Bottom plate for a 19 inch electronics rack in a small survey boat. One per boat, four boats a year.

From the plate's centre, with x fore and aft: four rubber mounts stand below at x ±260, y ±290, each with an M12 thread for a bolt from above. Four upright angles, 40 x 40 x 8 mm aluminium, are welded on top; over their outsides they measure 580 mm along x and 530 mm across. Loaded, the rack weighs about 95 kg above your plate, and the boat's motion can raise that by half.

A fan in the rack's roof pulls air upward through the units, which give off 1.25 kW. The air has to come in from below. The frames beside the rack leave 790 mm of clear width. Damp, salty air.

The mounts stand wider than the uprights, so the plate has to carry the load sideways from one to the other. In a plain flat plate that is a matter of 25 mm, from the angles' outside at y 265 to the mounts at 290.

I laser-cut it from 10 mm 5052-H32, which welds to the angles and needs no bends. At 1.5 g each corner carries 95 x 9.81 x 1.5 / 4 = 350 N, so strength is no issue; the thickness keeps the plate flat beside 8 mm angles while they are welded.

The outline is 600 x 650 mm with 20 mm corners. That leaves 35 mm from each mount's centre to the side edge, and 70 mm to the frames on each side for the rubber to sway. An opening of 380 x 340 mm in the middle lets the fan's air in. The bolt holes are 13.5 mm.

The model, in build123d:

```python
"""Rack base."""

from build123d import *

TOP = (Align.CENTER, Align.CENTER, Align.MAX)
HANDS = (-1, 1)  # port, starboard
CLEAR = {3: 3.2, 6: 6.6, 8: 9, 10: 11, 12: 13.5, 14: 15.5, 16: 17.5, 20: 22}


def sunk(places, depth):
    return [at * Pos(0, 0, -depth) for at in places]


def grid(across, along, z=0):
    """The corners of a rectangle about the origin."""
    return [Pos(a * across / 2, b * along / 2, z) for a in HANDS for b in HANDS]


def drill(places, d, depth, over=0):
    """Holes down from each place, begun `over` above it."""
    with Locations(*sunk(places, -over)):
        Cylinder(d / 2, depth + over, align=TOP, mode=Mode.SUBTRACT)


def block(x0, x1, y0, y1, z0, z1, radius=0, mode=Mode.ADD):
    """A box between those faces, its upright edges rounded."""
    with BuildSketch(Plane.XY.offset(z0)) as plan:
        with Locations(((x0 + x1) / 2, (y0 + y1) / 2)):
            RectangleRounded(abs(x1 - x0), abs(y1 - y0), radius) if radius else Rectangle(abs(x1 - x0), abs(y1 - y0))
    extrude(plan.sketch, z1 - z0, mode=mode)


STRINGER_Y = 290
RACK_BASE = 10
RACK_DEEP = 580
RACK_FEET = grid(520, 2 * STRINGER_Y, RACK_BASE)

with BuildPart() as base:
    block(-RACK_DEEP / 2 - 10, RACK_DEEP / 2 + 10, -325, 325, 0, RACK_BASE, 20)
    block(-190, 190, -170, 170, 0, RACK_BASE, 40, Mode.SUBTRACT)
    drill(RACK_FEET, CLEAR[12], RACK_BASE)

result = base.part
```
